The vertical slide of a dispensing head needs a cross bar on which tools hang and can be shifted sideways. Datum: centre of the bar's back face, x across, z up, depths forward, mm.

The slide's face spans x −29 to 26 and z ±21. It has M4 threads, 11 deep, at x ±20 and 5 mm pins, 10 proud, at (−11, −7) and (11, 7). Two sliders, 34 wide, hook on from the ends, one centred at x 0 and one at x −88. Inside each is a pocket 32.4 high and 6.4 deep, behind lips 2.6 thick with a 24.8 gap between them. The one at x 0 is clamped by an M4 set screw pressing straight back at z 0, the other by an M4 screw from above and one from below, which press on the bar at depth 11. A stop block closes each end, with M4 screws at z ±7, depth 6.

A tool of up to 2 kg hangs at either place. Resin drips are wiped off with solvent. Yearly need: 200.

The same section is needed along the whole length, and its undercuts would be slow to mill, so the bar is sawn from a 6063-T6 extrusion. Only the holes and a milled slot are left to do, in a jig.

The section has a flange of 44 x 5 mm, a neck 24 high and 3 deep, and a head of 32 x 6. This gives the sliders 0.4 mm of play in height and in depth. The set screw takes it up in depth, the other slider's two screws in height; the other way, friction holds each slider.

A recess, 24 high and 2 deep, runs along the head's front. Its floor takes the set screw's marks and the sunk heads of the mounting screws, so neither stands in a slider's way. The other slider's screws mark the head's top and bottom, on which the sliders run, and that slider covers the marks. Once it has been shifted clear, any burr there is filed off before a slider runs over it again. Behind the recess the bar is 12 mm thick, and the end threads sit in the middle with 4 mm of metal before and behind.

The length is 212 mm, so the outer slider, whose edge is at 105, still sits fully on the bar. A reamed hole and a slot take the slide's pins and bring the bar back to its place. They don't do so for the nozzle: its slider must be shifted to take out the mounting screws, so its place along the bar is set anew.

With two round holes, some bars wouldn't go on to the pins. The jig places hole and slot within 0.02 mm each, so their spacing can be 0.04 mm out, while two 5.02 mm holes on 5 mm pins would allow only 0.02. The slot, at (11, 7), is 5.02 mm wide and 6 long and points at the hole, so it allows 0.5 mm either way and still keeps the bar from turning.

The model, in FreeCAD:

```python
"""Tool bar. A flanged profile with a T head; y from its back, with the front toward minus y."""

import math
import FreeCAD as App
import Part
from FreeCAD import Vector

BACK = (0, 1, 0)
SIDES = (-1, 1)
G18 = 9.728  # G1/8 pipe thread, ISO 228
PITCH = {3: 0.5, 4: 0.7, 5: 0.8, 6: 1, 8: 1.25, G18: 0.907, 12: 1.25, 20: 1.5}
TAP_DRILL = {3: 2.5, 4: 3.3, 5: 4.2, 6: 5, 8: 6.8, G18: 8.8, 20: 18.5}
CLEARANCE = {3: 3.4, 4: 4.5, 5: 5.5, 6: 6.6, 8: 9}
SUNK_HEAD = 2.24  # ISO 10642 head over thread diameter
DOWEL = 5
SLIP = 0.02
LEAD_IN = 0.4
BAR_L = 212
BAR_H = 44
BAR_SCREW_X = 20
BAR_DOWELS = [(s * 11, s * 7) for s in SIDES]  # behind the slider at x 0
BAR_SLOT_L = 6  # the second pin's slot, which makes up for errors in the pins' spacing
BAR_FLANGE, BAR_NECK, BAR_HEAD, BAR_RECESS = 5, (3, 24), (6, 32), (2, 24)  # depths and heights of the section
BAR_T = BAR_FLANGE + BAR_NECK[0] + BAR_HEAD[0]
BAR_END_SCREW = 7


def span(across, along, radius=0):
    """A block as long as the bar between two pairs of coordinates, y across and z along."""
    corner = Vector(-BAR_L / 2, across[0], along[0])
    block = Part.makeBox(BAR_L, across[1] - across[0], along[1] - along[0], corner)
    if radius:
        block = block.makeFillet(radius, [e for e in block.Edges if abs(e.Length - BAR_L) < 1e-6])
    return block


def both(half):
    return -half, half


def hole(shape, spots, way, steps):
    """Sinks a tool with steps of (diameter, depth) at each spot."""
    way = Vector(*way)
    for spot in spots:
        for (d1, z1), (d2, z2) in zip(steps, steps[1:]):
            if z1 == z2:
                continue
            start = Vector(*spot) + way * z1
            if d1 == d2:
                tool = Part.makeCylinder(d1 / 2, z2 - z1, start, way)
            else:
                tool = Part.makeCone(d1 / 2, d2 / 2, z2 - z1, start, way)
            shape = shape.cut(tool)
    return shape


def point(d):
    """Length of a drill's point."""
    return d / 2 / math.tan(math.radians(59))


def tap(shape, spots, way, size, depth):
    core, drilled = TAP_DRILL[size], depth + math.ceil(4 * PITCH[size]) / 2
    below = [(core, depth), (core, drilled), (0, drilled + point(core))]
    return hole(shape, spots, way, [(size, 0), (size, depth), *below])


def ream(shape, spots, way, d, depth):
    return hole(shape, spots, way, [(d + 2 * LEAD_IN, 0), (d, LEAD_IN), (d, depth)])


def countersink(shape, spots, way, size, depth):
    d, head = CLEARANCE[size], SUNK_HEAD * size
    return hole(shape, spots, way, [(head, 0), (d, (head - d) / 2), (d, depth)])


neck, head = -BAR_FLANGE - BAR_NECK[0], -BAR_T
bar = span((-BAR_FLANGE, 0), both(BAR_H / 2), 0.5)
bar = bar.fuse(span((neck, -BAR_FLANGE), both(BAR_NECK[1] / 2)))
bar = bar.fuse(span((head, neck), both(BAR_HEAD[1] / 2), 1.5))
bar = bar.cut(span((head - 2, head + BAR_RECESS[0]), both(BAR_RECESS[1] / 2), 1))
bar = bar.removeSplitter()

floor = BAR_T - BAR_RECESS[0]
bar = countersink(bar, [(s * BAR_SCREW_X, -floor, 0) for s in SIDES], BACK, 4, floor)
bar = ream(bar, [(x, -floor, z) for x, z in BAR_DOWELS[:1]], BACK, DOWEL + SLIP, floor)

slot_x, slot_z = BAR_DOWELS[1]
r = (DOWEL + SLIP) / 2
u = Vector(slot_x, 0, slot_z).normalize()  # points at the reamed hole, through the bar's centre
v = Vector(-slot_z, 0, slot_x).normalize()
a = Vector(slot_x, 0, slot_z) - u * (BAR_SLOT_L / 2 - r)
b = Vector(slot_x, 0, slot_z) + u * (BAR_SLOT_L / 2 - r)
slot = Part.Wire([
    Part.LineSegment(a + v * r, b + v * r).toShape(),
    Part.Arc(b + v * r, b + u * r, b - v * r).toShape(),
    Part.LineSegment(b - v * r, a - v * r).toShape(),
    Part.Arc(a - v * r, a - u * r, a + v * r).toShape(),
])
bar = bar.cut(Part.Face(slot).extrude(Vector(0, -BAR_T, 0)))

for s in SIDES:
    bar = tap(bar, [(s * BAR_L / 2, -floor / 2, k * BAR_END_SCREW) for k in SIDES], (-s, 0, 0), 4, 11)

result = bar
Part.show(result)
```
